The mixing tube of a waterjet head wears out and is changed often, by hand. Your nut holds it against the nozzle body.

Datum: the body's lower face on the jet's axis, z up. The tube is 7.14 mm in diameter and has a ring, 12 mm across and 4 mm thick, that seats on this face from below. The body has an M16 x 1.5 male thread from z = 0 to 13, and a 20 mm shoulder begins at z = 16. A rubber cup on the tube reaches up to z = -18. 

The nut only clamps the ring; the high pressure is sealed further up. It is sprayed with water and garnet all day. One per machine, 100 a year.

The nut has to pull the ring up square and come off with wet fingers. I turn it from 316 stainless bar, which stands constant spray, and knurl its 25 mm outside for grip.

The M16 x 1.5 thread runs up to z = 12, so nearly all of the body's thread is used. The nut's top still has 4 mm to the shoulder, so it always clamps the ring before it can meet the body.

Inside, a floor 4 mm thick carries the ring from below. Its hole is 7.5 mm: the tube passes with 0.18 mm a side, and most of the ring's underside is still supported. The 14.5 mm bore above the floor clears the 12 mm ring.

The whole nut is 20 mm long and ends at z = -8, 10 mm above the rubber cup. It is turned, tapped and knurled on the bar, parted off and faced.

The part in FreeCAD (millimetres):

```python
"""Nozzle nut."""

import FreeCAD as App
import Part
from FreeCAD import Vector

LEAD_IN = 0.5
COLLAR_T = 4
NOZZLE_NUT_D = 25
NOZZLE_THREAD = 16


def steps(start, *lengths):
    """A turned line from diameters and the z at which each ends."""
    line = []
    for d, end in lengths:
        line += [(d / 2, start), (d / 2, end)]
        start = end
    return line


def eased(line, by=LEAD_IN):
    """That line with a chamfer at both ends; by is negative in a bore."""
    (r0, z0), (r1, z1) = line[0], line[-1]
    return [(r0 - by, z0), (r0, z0 + abs(by)), *line[1:-1], (r1, z1 - abs(by)), (r1 - by, z1)]


NOZZLE_NUT = eased(steps(-COLLAR_T - 4, (NOZZLE_NUT_D, 12)), 1)
NOZZLE_NUT_INSIDE = steps(-COLLAR_T - 4, (7.5, -COLLAR_T), (NOZZLE_THREAD - 1.5, -1.5), (NOZZLE_THREAD, 12))

points = [Vector(r, 0, z) for r, z in NOZZLE_NUT + NOZZLE_NUT_INSIDE[::-1]]
profile = Part.Face(Part.makePolygon(points + points[:1]))

result = profile.revolve(Vector(0, 0, 0), Vector(0, 0, 1), 360)
Part.show(result)
```
